Design the left sole of a walking robot that weighs 1.2 kg and stands on one foot at each step. The ankle's roll axis runs fore and aft above y = 0, with y pointing outward. A servo tray 38 mm square sits on the sole, centred at y = 9.5, with four M2 holes on a 14 mm circle. The other foot's half of the floor begins at y = −29. To balance, the weight must stay inside the sole with a margin of about 50 mm fore and aft and 30 mm outward. It slides on hard floors when the robot turns, so nothing may stand out below. 1,000 a year.

The sole is a lever in bending: at the toe, 12 N act about 31 mm ahead of the first row of holes beyond the tray. Sheet 5052 of 1.5 mm sees 12 × 31 / 16.3 = 23 MPa there, counting only the flat between the bends and less its holes. That is modest, so plain sheet is enough, laser-cut and bent.

It is 104 mm long and reaches 34.5 mm outward. Inward it stops at 23 mm, 6 mm short of the other foot's half. The corners are cut off, 12 mm across and 6.5 mm along.

Both long edges turn up as rails, so the sole slides sideways on rounded bends. The inner rail rises to 13.5 mm and the outer to 7. Three slots along each bend leave 47.5 of 91 mm to be folded, which lowers the bending force. In the slots, as at toe and heel, a cut edge still lies on the floor, so the underside is deburred all round. The outer rail is short and is bent in a narrow die. The four tray screws are countersunk from below and lie flush.

The part in build123d (millimetres):

```python
"""Left sole."""

import math
from functools import cache
from build123d import *

SERVO_L = 38
SERVO_NEAR = 9.5  # output axis to the near end
HORN_CIRCLE = 7  # radius of the circle of the tray's screws
SILVER = 1.5
CLEAR = 2.2
SPARE = 1.6
SUNK = 3.2  # countersink for the 3 mm head of a JCIS 10-70 screw
HUB_HOLE = 8.6
WEB_HOLES = [(i * HORN_CIRCLE / math.sqrt(2), j * HORN_CIRCLE / math.sqrt(2)) for i in (1, -1) for j in (1, -1)]
RING_HOLES = [(HORN_CIRCLE, 0), (0, HORN_CIRCLE), (-HORN_CIRCLE, 0), (0, -HORN_CIRCLE)]  # spare, between the tray's screws
SOLE_L, SOLE_IN, SOLE_OUT, SOLE_CORNER, RAIL_L = 104, 23, 34.5, 12, 91
RAIL_OUT, RAIL_IN = (5.5, 7, 15, 5.3), (11, 13.5, 22, 9)  # height at the ends, greatest height, half the notch, height in the notch
RAIL_PEAK, RAIL_SLOT, RAIL_PITCH = 30, 14.5, 24  # where a rail is highest, and the slots along its bend
FOOT_MID = SERVO_L / 2 - SERVO_NEAR
SOLE_HOLES = [(k * x, y) for k in (1, -1) for x in (13, 21) for y in (-11, -5.5, 0, 5.5, 11)]  # spare, in rows across
PIP = 1.2
SOLE_PIP = 2.2
X, Y, Z = Vector(1, 0, 0), Vector(0, 1, 0), Vector(0, 0, 1)


def both_sides(half):
    """An outline from its half at +u."""
    return [*half, *[(-u, *rest) for u, *rest in reversed(half) if u]]


def either_side(points):
    return [(k * y, z) for y, z in points for k in (1, -1)]


def outline(points, plane=Plane.XY, holes=()):
    """A sketch through corners (u, v) or (u, v, radius), less holes (diameter, places)."""
    with BuildSketch(plane) as sketch:
        Polygon(*[p[:2] for p in points], align=None)
        for u, v, *radius in points:
            if radius:
                fillet(sketch.vertices().sort_by_distance((u, v, 0))[0], radius[0])
        for d, places in holes:
            with Locations(*places):
                Circle(d / 2, mode=Mode.SUBTRACT)
    return sketch.sketch


def fold(at, out, up, length, t, angle=90):
    """The bend that starts at `at` on the outer face of a sheet running along `out`, and turns it toward `up`."""
    at = Vector(at)
    with BuildPart() as bend:
        with BuildSketch(Plane(at + up * (t / 2), x_dir=up, z_dir=out)):
            Rectangle(t, length)
        revolve(axis=Axis(at + up * (2 * t), out.cross(up)), revolution_arc=angle)
    return bend.part


def countersinks(face, places):
    """For screws whose heads lie flush in the plane `face`."""
    return [Solid.make_cone(SUNK / 2, CLEAR / 2, (SUNK - CLEAR) / 2, Plane(face.from_local_coords(p), z_dir=-face.z_dir)) for p in places]


@cache
def make_left_sole():
    """The ankle roll axis lies above y = 0. Both long edges are turned up, over slotted bends."""
    root, end = 2 * SILVER, RAIL_L / 2
    outer, inner = SOLE_OUT - root, root - SOLE_IN
    slots = [k * RAIL_PITCH for k in (-1, 0, 1)]
    stops = [-end, *[x + k * RAIL_SLOT / 2 for x in slots for k in (-1, 1)], end]
    plan = both_sides([(end, inner), (SOLE_L / 2, inner + SOLE_CORNER, 4), (SOLE_L / 2, outer - SOLE_CORNER, 4), (end, outer)])
    with BuildPart() as sole:
        holes = [(HUB_HOLE, [(0, FOOT_MID)]), (CLEAR, [(x, FOOT_MID + y) for x, y in WEB_HOLES]), (SPARE, [(x, FOOT_MID + y) for x, y in SOLE_HOLES + RING_HOLES]),
                 (PIP, either_side([(end - SOLE_PIP, outer - SOLE_PIP), (end - SOLE_PIP, inner + SOLE_PIP)]))]
        extrude(outline(plan, holes=holes), amount=SILVER)
        add(countersinks(Plane((0, FOOT_MID, 0), x_dir=X, z_dir=-Z), WEB_HOLES), mode=Mode.SUBTRACT)
        for y, k, (low, high, notch, dip) in ((outer, 1, RAIL_OUT), (inner, -1, RAIL_IN)):
            add([fold(((a + b) / 2, y, 0), Y * k, Z, b - a, SILVER) for a, b in zip(stops[::2], stops[1::2])])
            rail = both_sides([(end, root), (end, low, 1), (RAIL_PEAK, high, 10), (notch + high - dip, high, 1), (notch, dip, 1)])
            extrude(outline(rail, Plane.XZ.offset(-y - k * SILVER)), amount=SILVER, dir=Y * k)
    return sole.part


result = make_left_sole()
```
